The top cover of a survey quadcopter keeps dust and spray (IP53) off its electronics and lets their heat out. Measured from the body's centre line, midway between the front and rear rotors, and from the ground, nose toward -y, it closes on a rim at z 139 with foam squeezed to 0.7 mm, following a body from y -90.5 to 118.5 that is 101 mm wide at the waist and 150 mm at the front ears; six M2.5 screws enter spacers under a deck at z 143.5, at (±45.5, -21), (±45.5, 50.5) and (±29.5, -83). It holds a forward lidar, 31 x 14 x 16 mm, with its face at (0, -94, 199), clears an autopilot up to z 170, a lead up to z 183 and a radio on the deck (70 mm wide, 30 mm long, centred at y 90, up to z 157.5, with an ear 7 mm long at the middle of each side, out to x ±42.5 and up to z 148.5 with its screw), takes four 16.6 x 21.5 mm vent inserts backed with filter mesh in its waist and a 38 x 16 mm filter mesh inside its nose, lets the arms swing below z 142.5, and presses foam on the deck to 2.8 mm round the wet hinge bays, in rings over the deck's own screws at (±45.5, -47) and (±45.5, 79), whose heads reach z 144.9; 150 a year.

Here 150 a year cannot repay a mould of this size, and the shape has undercuts at the nose and the sides. Printing in PA12 makes it in one piece, with 1.2 mm walls to stay light.

Each screw goes down a well or channel to a 2.5 mm ledge on the deck. The ledge has a 4.2 mm hole for a metal sleeve, so the screw clamps metal and not nylon that creeps.

The lidar sits in a hood on the roof, in a pocket with a recess for a gasket and a way for its lead. Air enters by three sloping slots in the nose, each under a small brow that sheds rain, passes the mesh stuck behind them, which stops the dust, and leaves through honeycomb openings with flat seats behind them for the vent inserts.

Partitions 1 mm thick come down over the hinge bays and end in 3 mm wide feet, which press the foam. The lower edge is cut away where the arms swing. The roof is faceted, with blended creases.

The part in build123d (millimetres):

```python
"""Canopy."""

import math
from typing import NamedTuple
from build123d import *

ARM_Z = 132  # height of the arms' centres
TUBE = 20
PLATE_T = 1.5
DECK_Z = ARM_Z + TUBE / 2
DECK_TOP = DECK_Z + PLATE_T
WAIST, NOSE_Y, TAIL_Y = 50.5, -90.5, 118.5
PLAN = [(61.5, NOSE_Y), (75, -72), (WAIST, -45), (WAIST, 77), (70.5, 97), (58, TAIL_Y)]  # left half of the body
SEAM_Z = 139
SEAM = 0.7
WALL = 1.2
PLAY = 0.5
STANDOFF_X, EAR_STANDOFF_Y, SIDE_STANDOFF_Y = 45.5, (-47, 79), (-21, 50.5)
PILOT = 1.7
SLEEVE_D = 4
BAY_X, BAY_START = 34, WAIST + 5
FRONT_BAY = [(BAY_START, EAR_STANDOFF_Y[0]), (BAY_X, EAR_STANDOFF_Y[0]), (BAY_X, -70), (36.5, -76), (36.5, NOSE_Y)]
REAR_BAY = [(BAY_START, EAR_STANDOFF_Y[1]), (BAY_X, EAR_STANDOFF_Y[1]), (BAY_X, TAIL_Y)]
REAR_DECK = [REAR_BAY[0], (STANDOFF_X, EAR_STANDOFF_Y[1]), (STANDOFF_X, 100), (BAY_X, 112), REAR_BAY[-1]]  # above the deck it goes round the radio
GASKET_W = 3
GASKET_RING = 9
GASKET_GAP = 2.8
PARTITION_T = 1
PARTITION_FOOT = DECK_TOP + GASKET_GAP
CANOPY_ROWS = [
    (PLAN[0], 160, (55, 163), (49, 171), (36, 183), (27, 190)),
    (PLAN[1], 157, (52, 164), (46, 176), (36, 186), (28, 192)),
    (PLAN[2], 164, (47, 168), (43, 182), (36, 190), (30, 196)),
    ((WAIST, 12), 165, (46.5, 170), (43, 186), (36, 195), (31, 202)),
    ((WAIST, 40), 165, (46.5, 170), (43, 187), (30, 198), (25, 210)),
    (PLAN[3], 165, (46.5, 170), (43, 185), (28, 198), (22, 209)),
    (PLAN[4], 158, (49, 169), (43, 182), (26, 195), (21, 208)),
    ((63.5, 109), 162, (51, 169), (44, 179), (26, 191), (20, 208)),
    (PLAN[5], 166, (52, 171), (44, 179), (33, 188), (23, 190))]
CHANNEL_D, WELL_D, WELL_AT, LEDGE = 7, 6.6, (29.5, -83), 2.5
CANOPY_SEAT = DECK_TOP + LEDGE
VENT_Y, VENT_Z, VENT_W, VENT_H = (-34.5, 66.5), 152.5, 16.6, 21.5
VENT_CELL, VENT_PITCH, VENT_ROWS = 5.5, 6.6, (-7.5, -1.8, 3.9, 9.6)
TYPE_PLATE_AT, TYPE_PLATE, RECESS = (18, 154), (39, 12), 0.3
DIMPLE_AT = (31, 148)
DIMPLE = (6, 2)
LOUVRE_Z, LOUVRE_W = (167, 171, 175), 38
HOOD_Y, HOOD_W, HOOD_H = -89, 50, 20
LIDAR_Z, LIDAR_FACE, LIDAR_W, LIDAR_H, LIDAR_L = 199, -94, 31, 14, 16
HOOD_ROWS = [(HOOD_Y, HOOD_W - 2, HOOD_H - 1, LIDAR_Z), (-77, HOOD_W, HOOD_H, LIDAR_Z), (-54, 30, 6, 191.5)]  # y, width, height, z
LIDAR_SCREWS = [(-12.6, 4.2), (12.6, -4.2)]
LIDAR_GASKET, LIDAR_WAY = (18, 11), (8, 5.5)
FRONT_PIVOT, FRONT_HEADING, FRONT_REACH = (60, -76.5), -36.5, 236
REAR_PIVOT, REAR_HEADING, REAR_REACH = (56.5, 103), 29.5, 232
FOLD, OVERRUN = 53.5, 1.5  # an open arm is wedged against its stop; the folded stop lies a little past the lock
SHOULDER = 10
WING_R = 17.5


class Arm(NamedTuple):
    name: str
    side: int  # 1 left, -1 right
    up: int  # 1: a front arm, whose motor stands on top; -1: a rear arm, whose motor hangs below
    rotor: float  # direction of the propeller as it stands

    @property
    def pivot(self):
        x, y = FRONT_PIVOT if self.up > 0 else REAR_PIVOT
        return self.side * x, y

    @property
    def heading(self):
        angle = FRONT_HEADING if self.up > 0 else REAR_HEADING
        return angle if self.side > 0 else 180 - angle

    @property
    def reach(self):
        return FRONT_REACH if self.up > 0 else REAR_REACH

    @property
    def hand(self):
        """1: the arm folds clockwise and its rotor turns clockwise, seen from above."""
        return self.side * self.up

    @property
    def place(self):
        return Pos(*self.pivot, ARM_Z) * Rot(0, 0, self.heading)

    def at(self, x, y, z=0):
        return self.place * Pos(x, y * self.hand, z)

    def way(self, x, y, z=0):
        return Vector(x, y * self.hand, z).rotate(Axis.Z, self.heading)


ARMS = FL, FR, RL, RR = [Arm("front left", 1, 1, 57), Arm("front right", -1, 1, 121), Arm("rear left", 1, -1, 118), Arm("rear right", -1, -1, 66.5)]


def polar(r, angle):
    return r * math.cos(math.radians(angle)), r * math.sin(math.radians(angle))


def both(half):
    """A left half of an outline or pattern, with its mirror image."""
    return [*half, *[(-x, y) for x, y in reversed(half)]]


def facing(y):
    """The plane across the aircraft at y: its x is x, its y is z, and it extrudes toward the nose."""
    return Plane.XZ.offset(-y)


EAR_STANDOFFS, SIDE_STANDOFFS = (both([(STANDOFF_X, y) for y in ys]) for ys in (EAR_STANDOFF_Y, SIDE_STANDOFF_Y))
WELLS = both([WELL_AT])


def inset(points, by):
    """An anticlockwise polygon with every side moved inward."""
    moved = []
    for a, b, c in zip([points[-1], *points], points, [*points[1:], points[0]]):
        u, v = (Vector(b) - Vector(a)).normalized(), (Vector(c) - Vector(b)).normalized()
        shift = Vector(-u.Y - v.Y, u.X + v.X) * (by / (1 + u.dot(v)))
        moved.append((b[0] + shift.X, b[1] + shift.Y))
    return moved


def body_plan(by):
    with BuildSketch(mode=Mode.PRIVATE) as outline:
        Polygon(*inset(both(PLAN), by), align=None)
        fillet(outline.vertices(), 5)
    return outline.sketch


def swing(wing):
    """What the four tubes pass as they fold; with wing, also the room of the root blocks' wings."""
    half, far = TUBE / 2 + PLAY, 45
    with BuildSketch(mode=Mode.PRIVATE) as sector:
        Circle(WING_R + PLAY)
        Polygon((0, 0), polar(far, -60), polar(far, 60), align=None, mode=Mode.INTERSECT)
    with BuildSketch(mode=Mode.PRIVATE) as room:
        for arm in ARMS:
            with Locations(Location(arm.pivot, arm.heading)):
                ends = [polar(far, -arm.hand * turn) for turn in (-OVERRUN, FOLD + OVERRUN)]
                Polygon((0, 0), *ends[::-arm.hand], align=None)
                if not wing:
                    Circle(SHOULDER - PLAY, mode=Mode.SUBTRACT)
            for turn in (-OVERRUN, FOLD + OVERRUN):
                with Locations(Location(arm.pivot, arm.heading - arm.hand * turn) * Pos(0 if wing else SHOULDER - PLAY, 0)):
                    Rectangle(far, 2 * half, align=(Align.MIN, Align.CENTER))
            if wing:
                with Locations(Location(arm.pivot, arm.heading - arm.hand * 105)):
                    add(sector.sketch)
    return room.sketch


def bay_band(line, width, ring, reach):
    """A band along the wall of a left bay, with a ring round its standoff; it ends so far inside the body's outline."""
    with BuildSketch(mode=Mode.PRIVATE) as band:
        make_face(Wire.make_polygon(line, close=False).offset_2d(width / 2).edges())
        with Locations((STANDOFF_X, line[0][1])):
            Circle(ring / 2)
        add(body_plan(reach), mode=Mode.INTERSECT)
    return band.sketch


def bay_bands(lines, *sizes):
    with BuildSketch(mode=Mode.PRIVATE) as bands:
        add([bay_band(line, *sizes) for line in lines])
        mirror(about=Plane.YZ)
    return bands.sketch


def spans(rows, reach, closed):
    """Control points of a run of rows whose corners are blended: three rows for a corner, two for a straight."""
    def toward(a, b):
        share = min(reach / max((q - p).length for p, q in zip(a, b)), 0.45)
        return [p + (q - p) * share for p, q in zip(a, b)]

    ring = [rows[-1], *rows, rows[0]] if closed else rows
    corners = [[toward(b, a), b, toward(b, c)] for a, b, c in zip(ring, ring[1:], ring[2:])]
    run = [span for this, after in zip(corners, [*corners[1:], corners[0]]) for span in (this, [this[2], after[0]])]
    if closed:
        return run
    corners[0][0], corners[-1][2] = rows[0], rows[-1]
    return run[:-1]


def canopy_body(wall):
    """The canopy's facets with blended creases as one solid; with a wall, the room inside it."""
    base, rows = SEAM_Z - 14, []
    for (x, y), (outer, shoulder, *roof) in zip(inset(both([row[0] for row in CANOPY_ROWS]), wall), CANOPY_ROWS):
        half = inset(both([(outer[0], 0), (outer[0], shoulder), *roof]), wall)[1:6]
        rows.append([Vector(u, y, z) for u, z in both([(x, base), (x, half[0][1]), *half[1:]])])
    nose, tail = ([Vector(0.96 * p.X, p.Y, max(p.Z - 4 + wall, base)) for p in row] for row in (rows[0], rows[-1]))
    sections = [[[p for p, in span] for span in spans([[p] for p in row], 4, True)] for row in (nose, *rows, tail)]
    faces = [Face(Wire([Edge.make_bezier(*span) for span in section])) for section in (sections[0], sections[-1])]
    for band in spans([[p for span in section for p in span] for section in sections], 5, False):
        first = 0
        for span in sections[0]:
            faces.append(Face.make_bezier_surface([row[first:first + len(span)] for row in band]))
            first += len(span)
    return Solid(Shell(faces))


def vent_cells():
    return [((k + (-1) ** row / 4) * VENT_PITCH, z) for row, z in enumerate(VENT_ROWS) for k in (-1, 0, 1)]


def honeycomb(play):
    with BuildSketch(mode=Mode.PRIVATE) as field:
        with Locations(vent_cells()):
            RegularPolygon(VENT_CELL / 2 - play, 6, major_radius=False, rotation=30)
        Rectangle(VENT_W - 2 * play, VENT_H - 2 * play, mode=Mode.INTERSECT)
    return field.sketch


def vent_places():
    """Origin on the inner face of the wall, z outward."""
    return [Plane((side * (WAIST - WALL), y, VENT_Z), x_dir=(0, side, 0), z_dir=(side, 0, 0)) for side in (1, -1) for y in VENT_Y]


skin, seat = canopy_body(0), CANOPY_SEAT
with BuildPart() as room:
    add(canopy_body(WALL))
    with BuildSketch(Plane.XY.offset(DECK_TOP)):  # bosses round the screw channels and wells
        with Locations([(x + math.copysign(5, x), y) for x, y in SIDE_STANDOFFS]):
            SlotCenterToCenter(10, CHANNEL_D + 2 * WALL)
        with Locations(WELLS):
            Circle(WELL_D / 2 + WALL)
    extrude(amount=60, mode=Mode.SUBTRACT)
    for width, ring, height in ((PARTITION_T, PARTITION_T / 2, 60), (GASKET_W, GASKET_RING - 1, WALL)):  # partitions over the hinges' bays, and their feet
        with BuildSketch(Plane.XY.offset(PARTITION_FOOT)):
            add(bay_bands((FRONT_BAY, REAR_DECK), width, ring, 0))
        extrude(amount=height, mode=Mode.SUBTRACT)
with BuildPart() as hood:
    for y, width, height, z in HOOD_ROWS:
        with BuildSketch(facing(y)):
            with Locations((0, z)):
                RectangleRounded(width, height, 0.45 * height)
    loft(ruled=True)
    fillet(hood.faces().sort_by(Axis.Y)[0].edges(), 1.5)
    with BuildSketch(facing(HOOD_Y + 1.5)):  # neck under the hood
        with Locations((0, LIDAR_Z - HOOD_H / 2)):
            RectangleRounded(34, 8, 2)
    extrude(amount=-14)
with BuildPart() as cuts:
    with BuildSketch(Plane.XY.offset(seat)):
        with Locations([(x + math.copysign(5, x), y) for x, y in SIDE_STANDOFFS]):
            SlotCenterToCenter(10, CHANNEL_D)
        with Locations(WELLS):
            Circle(WELL_D / 2)
    extrude(amount=60)
    with Locations([(x, y, seat) for x, y in SIDE_STANDOFFS + WELLS]):
        Cylinder(SLEEVE_D / 2 + 0.1, 3 * LEDGE)
    with BuildSketch(Plane.XY.offset(DECK_Z + PLAY)):  # over the arms
        add(swing(True))
    extrude(amount=-10)
    with BuildSketch(*vent_places()):
        add(honeycomb(0))
    extrude(amount=3)
    with BuildSketch(*vent_places()):  # flat seats for the vent inserts
        Rectangle(VENT_W + 0.4, VENT_H + 0.4)
    extrude(amount=-1.5)
    with BuildSketch(Plane.YZ.offset(WAIST - RECESS), Plane.YZ.offset(-WAIST)):  # recess for the type plate
        with Locations(TYPE_PLATE_AT):
            RectangleRounded(*TYPE_PLATE, 1)
    extrude(amount=RECESS)
    with BuildSketch(facing(NOSE_Y + RECESS)):
        with Locations(both([DIMPLE_AT])):
            SlotOverall(*DIMPLE)
    extrude(amount=1)
    with BuildSketch(Plane.YZ):  # louvre slots, sloping down and outward
        with Locations([Location((NOSE_Y, z), 30) for z in LOUVRE_Z]):
            Rectangle(8, 1.2)
    extrude(amount=LOUVRE_W / 2 - 2, both=True)
    with Locations((0, LIDAR_FACE + LIDAR_L, LIDAR_Z)):  # the lidar's pocket, its gasket's recess, and its lead's way in and down
        Box(LIDAR_W + 0.5, LIDAR_L, LIDAR_H + 0.5, align=(Align.CENTER, Align.MAX, Align.CENTER))
        Box(LIDAR_GASKET[0] + 0.6, 2 * SEAM, LIDAR_GASKET[1] + 0.6)
        Box(LIDAR_WAY[0], 9, LIDAR_WAY[1], align=(Align.CENTER, Align.MIN, Align.CENTER))
    with Locations((0, LIDAR_FACE + LIDAR_L + 2, LIDAR_Z)):
        Box(LIDAR_WAY[0], 7, 14, align=(Align.CENTER, Align.MIN, Align.MAX))
    with BuildSketch(facing(LIDAR_FACE + LIDAR_L)):
        with Locations([(x, LIDAR_Z + z) for x, z in LIDAR_SCREWS]):
            Circle(PILOT / 2)
    extrude(amount=-6)
with BuildPart() as canopy:
    add([skin, hood.part])
    with BuildSketch(Plane.YZ):  # a brow over each louvre
        for z in LOUVRE_Z:
            Polygon((NOSE_Y + 1, z + 0.8), (NOSE_Y + 1, z + 3.6), (NOSE_Y - 1.5, z + 1.4), (NOSE_Y - 1.5, z + 0.4), align=None)
    extrude(amount=LOUVRE_W / 2, both=True)
    add(room.part, mode=Mode.SUBTRACT)
    split(bisect_by=Plane.XY.offset(SEAM_Z + SEAM))
    add(cuts.part, mode=Mode.SUBTRACT)

result = canopy.part
```
